At the foot of a patient lift's swinging frame, one cross member joins the two side rails and carries the pivot bearings. Measurements run along the pivot axis from the lift's middle.

- Rails: 25 mm steel tube, centres at ±82 mm, notched to suit this member.
- Bearing bosses: one at each end, outer faces at ±104.5 mm, with heads 5 mm thick that cover the member's ends. Their noses are 24 mm in diameter and reach in to ±85.5 mm. Their spigots are turned to fit.
- A 16 mm shaft runs right through.
- Load: up to 2,900 N across the axis at each bearing, centred at ±96.5 mm. The member also keeps one rail from swinging ahead of the other when the user leans to one side.
- Dry indoor use with daily wiping; 400 a year.

The shaft and the bosses' noses pass inside, so the member is a tube, sawn square at both ends. The boss heads fix its length: 2 × (104.5 − 5) = 199 mm.

Bending is mild. Each bearing is only 14.5 mm outside its rail, so 2,900 N gives 42 N m. On 38 × 1.5 mm tube, with a section modulus of 1,510 mm³, that is 28 MPa.

Twist between the rails decides the diameter. A 30 × 1.5 mm tube would also clear the 24 mm noses, but 38 × 1.5 mm is 2.1 times as stiff in torsion for 28% more weight. The larger round also gives the notched rails a broad saddle to be welded on.

I take S355, like a stressed frame member, and leave the tube without holes or machining. The precise seats belong in the bosses, where they can be reamed in line after welding.

The part in CadQuery (millimetres):

```python
"""Pivot tube."""

import cadquery as cq

CHEEK_X = 106  # inner face
PIVOT_TUBE = (38, 1.5)
BOSS_HEAD = 5
BOSS_X = CHEEK_X - 1.5  # outer face of the bosses


def round_tube(diameter, wall, start, end):
    return (
        cq.Workplane("XY")
        .workplane(offset=start)
        .circle(diameter / 2)
        .circle(diameter / 2 - wall)
        .extrude(end - start)
    )


AXLE_TUBE_HALF = BOSS_X - BOSS_HEAD

result = round_tube(*PIVOT_TUBE, -AXLE_TUBE_HALF, AXLE_TUBE_HALF)
```
